Between the steel hull of an outdoor robot and its 4 mm aluminium lid, rain and hose water must be kept out.

- Datum: x along the hull from the robot's middle, y from its centre line.
- The seat is a flat frame 24 mm wide. Its outer edge lies at x = -260.7 and 456.5 and at y = ±187.5.
- Eight M4 screws hold the lid, at x = -242, -17, 208 and 433, y = ±177. Their threads open into the hull, so they have sealant under their heads.
- Each screw clamps on a steel spacer 10 mm across and 2.8 mm high, which sets the gap.
- At both ends the lid spans 354 mm between screws and must not be pushed up there.
- The lid is removed for repairs and must seal again.
- Batteries and motors pass through the mouth and must not catch the seal.
- 200 a year.

The spacers fix the gap at 2.8 mm. Soft EPDM foam 4 mm thick is pressed by 30 % in it, whatever the torque on the screws.

It has to be soft because the lid's ends have long spans. At about 5 kPa the whole ring, some 42,000 mm², pushes up with 210 N, or 26 N per screw.

The band is 20 mm wide. It follows the seat's outer edge and stops 4 mm short of the mouth, where parts pass. It is glued to the seat, so that it stays in place while the lid is off. Holes of 10.2 mm let the spacers through and leave at least 4.4 mm of foam on the side toward the mouth.

The ring is cut in one piece, so no joint can leak. At 200 a year a laser does it without a cutting die.

The part in FreeCAD (millimetres):

```python
"""Lid gasket. Soft EPDM foam, about 5 kPa as pressed, so that the lid's ends stay down between their screws."""

import math
import FreeCAD as App
import Part
from FreeCAD import Vector


def heading(a, b):
    return math.degrees(math.atan2(b[1] - a[1], b[0] - a[0]))


SHEET = 2.5
HULL_Y, HEIGHT, BELLY = 190, 350, 120
WALL_Y = HULL_Y - SHEET
LID_T, GASKET_T, LID_GAP, LID_SPACER_D = 4, 4, 2.8, 10  # the lid's screws clamp on spacers that lie in the foam gasket
RIM_TOP = HEIGHT - LID_T - LID_GAP
LID_X = (-262, 459)
NOSE = (-366, 280)
HULL_LINE = [(LID_X[0], RIM_TOP), NOSE, (-322, BELLY), (360, BELLY), (LID_X[1], 278), (LID_X[1], RIM_TOP)]
PANEL_SLOPE = heading(NOSE, HULL_LINE[0])
RIM_W = 24
RIM_X = (LID_X[0] + SHEET * math.sin(math.radians(PANEL_SLOPE)), LID_X[1] - SHEET)
LID_SCREW_X, LID_SCREW_Y = [-242 + 225 * k for k in range(4)], 177
LID_SCREWS = [(x, s * LID_SCREW_Y) for x in LID_SCREW_X for s in (-1, 1)]


def rim_outline(width, thickness):
    """The frame round the hull's mouth."""
    length = RIM_X[1] - RIM_X[0]
    frame = Part.makeBox(length, 2 * WALL_Y, thickness, Vector(RIM_X[0], -WALL_Y, 0))
    mouth = Part.makeBox(length - 2 * width, 2 * (WALL_Y - width), thickness,
                         Vector(RIM_X[0] + width, width - WALL_Y, 0))
    corners = [e for e in mouth.Edges if e.BoundBox.ZLength > thickness / 2]
    return frame.cut(mouth.makeFillet(8, corners))


gasket = rim_outline(RIM_W - 4, GASKET_T)
holes = [Part.makeCylinder(LID_SPACER_D / 2 + 0.1, GASKET_T + 2, Vector(x, y, -1)) for x, y in LID_SCREWS]

result = gasket.cut(holes)
Part.show(result)
```
